Four tubular struts tie a spacecraft's tank plate to the frame of the drum ahead of it, and each needs a foot that spreads its load into two screws, four feet a year. Measured outward from the stack's axis along the strut's own radius, the aluminium tube, 50 mm across with a 3 mm wall, stands at 530 and is welded on; the M8 screws reach the frame at 539, 42 to either side, and the 13 mm heads of other screws stand at 566, 49.5 to either side. With full tanks at 5 g a strut pulls with up to 12 kN.

The pull comes down the tube's wall and leaves through two screws beside it, so the foot works as a short beam. I mill it from 12.7 thick 6061-T6, which welds to the tube.

- It is 60 by 112, which leaves 5 round the tube for the weld and 14 beyond each screw.
- The screws stand 9 outside the tube's centre, so the pull also tips the foot onto its outer edge, 21 beyond them. Each screw takes up to 12 × 30 / 21 / 2 = 8.6 kN, 17 from the tube's side: 8,600 × 17 / (60 × 12.7² / 6) = 91 MPa. Welded with 5356 filler, the softened metal beside the weld yields at about 105, so only some 15% is left in hand.
- The outer edge falls back by 8 toward both ends. Left straight it would run under the neighbouring screw heads; now it clears them by about 5.
- The corners are rounded by 8 to 10, and the holes are 9 to let the welded strut find its place.

The model, in CadQuery:

```python
"""Strut foot."""

import cadquery as cq

PLATE = 12.7
CLEAR = {3: 3.4, 4: 4.5, 5: 5.5, 6: 6.6, 8: 9, 10: 11, 12: 13.5}
STRUT_R = 530
STRUT_D = 50

STRUT_FEET = [(STRUT_R + 9, -42), (STRUT_R + 9, 42)]


def make_strut_foot():
    inner, outer, half = STRUT_R - STRUT_D / 2 - 5, STRUT_R + STRUT_D / 2 + 5, STRUT_FEET[1][1] + 14
    return (
        cq.Workplane("XY")
        .polyline([
            (inner, -half),
            (outer - 8, -half),
            (outer, -STRUT_D / 2),
            (outer, STRUT_D / 2),
            (outer - 8, half),
            (inner, half),
        ])
        .close()
        .extrude(-PLATE)
        .edges("|Z and (not (<X or >X))").fillet(8)
        .edges("|Z and (<X or >X)").fillet(10)
        .faces(">Z").workplane(origin=(0, 0, 0))
        .pushPoints(STRUT_FEET)
        .hole(CLEAR[8])
    )


result = make_strut_foot()
```
